The operator's console is a rectangular frame of aluminium profile, 440 x 666 mm. I need the corner that joins two profiles at right angles, the same for all four places: 240 a year.

The profile is 45 mm wide and 160 deep, with 4 mm walls and 10 mm chamfers on its outer edges. Its hollow is 37 mm wide and at least 132 mm deep. Datum is the middle of the 45 mm square where two profiles meet.

At the lower corners a keyboard tray hangs from M6 screws, two per corner, 40 mm either side of the middle of the depth and 3.5 mm outward from the datum. A hand leaning on the tray puts 100 N on each corner, 185 mm in front. Wet hands and stone dust are normal.

Two tenons at right angles, each with its own screw, would need slides in a mould. At 240 a year that tool doesn't pay, so the corner is printed in PA12 powder.

Each tenon goes 32 mm into its profile. It is 36.7 mm thick, 0.3 mm less than the hollow, and 100 mm wide. Two pockets save powder and leave walls of 4 and 5 mm. The middle stays solid for a threaded M6 insert, 18 mm from the shoulder. This hole and the tray's, six in all, are 8 mm wide, to suit common M6 melt-in inserts; a 7 mm hole would leave the insert only 0.5 mm of wall outside its thread. The solid middle is 22 mm wide, which leaves 7 mm on either side of the hole.

The block is 164 mm deep, so it stands 2 mm proud of the profiles at front and back and hides the joint. Its outer corner is rounded to 12 mm.

Holes for the tray's inserts are in both outer faces, which makes the part symmetrical: one print fits all four places. Leaning on the tray pulls the front insert with about 100 x 185 / 80 + 50 = 280 N. The holes are 18 mm deep; those of the two faces just meet at their ends, clear of the 10 mm inserts.

The part in build123d (millimetres):

```python
"""Pendant corner."""

from build123d import *

PENDANT = (440, 160, 666)
PROFILE = 45
PROFILE_WALL = 4
TENON, TENON_SCREW, INSERT = (100, 32), 18, (8, 6, 10)
KEY_TRAY_L = 384
TRAY_END_T = 18
TRAY_SCREWS = 80
X, Y, Z = Vector(1, 0, 0), Vector(0, 1, 0), Vector(0, 0, 1)


def at(origin, z=Z, x=None):
    """A place with its z axis, and if it matters its x axis."""
    return Location(Plane(origin, x_dir=x, z_dir=z))


def row(count, step):
    return [(k - (count - 1) / 2) * step for k in range(count)]


CENTRE = [(0, 0)]
FRAME_X = (PENDANT[0] - PROFILE) / 2
LOW = (Align.CENTER, Align.CENTER, Align.MIN)
CUT = Mode.SUBTRACT


def rod(d, z0, z1, points=CENTRE, mode=Mode.ADD):
    """Rounds along z, added to or cut from the part that is being built."""
    with Locations(*[(x, y, z0) for x, y in points]):
        Cylinder(d / 2, z1 - z0, align=LOW, mode=mode)


def slab(w, h, z0, z1, points=CENTRE, mode=Mode.ADD):
    """The same for rectangular blocks."""
    with Locations(*[(x, y, z0) for x, y in points]):
        Box(w, h, z1 - z0, align=LOW, mode=mode)


u, thick = PROFILE / 2, PROFILE - 2 * PROFILE_WALL - 0.3
with BuildPart() as corner:  # the profiles run off toward -x and -y
    with BuildSketch() as section:
        Rectangle(PROFILE, PROFILE)
        fillet(section.vertices().sort_by_distance((u, u))[0], 12)
    extrude(amount=PENDANT[1] / 2 + 2, both=True)
    chamfer([e for e in corner.edges().filter_by(Plane.XY) if min(e.center().X, e.center().Y) > 1 - u], 8)
    for way, out in ((X, Y), (Y, X)):
        with Locations(at(-way * u + out * 0.1, -way, out)):
            slab(thick, TENON[0], 0, TENON[1])
            slab(thick - 8, 34, 0, TENON[1], [(0, y) for y in row(2, 56)], CUT)
        with Locations(at(-way * (u + TENON_SCREW), out)):
            rod(INSERT[0], -u, u, mode=CUT)
    for way, aside in ((X, Y), (Y, X)):  # for the keyboard tray
        with Locations(*[at(way * u + aside * ((KEY_TRAY_L + TRAY_END_T) / 2 - FRAME_X) + Z * z, way) for z in row(2, TRAY_SCREWS)]):
            rod(INSERT[0], -18, 0, mode=CUT)

result = corner.part
```
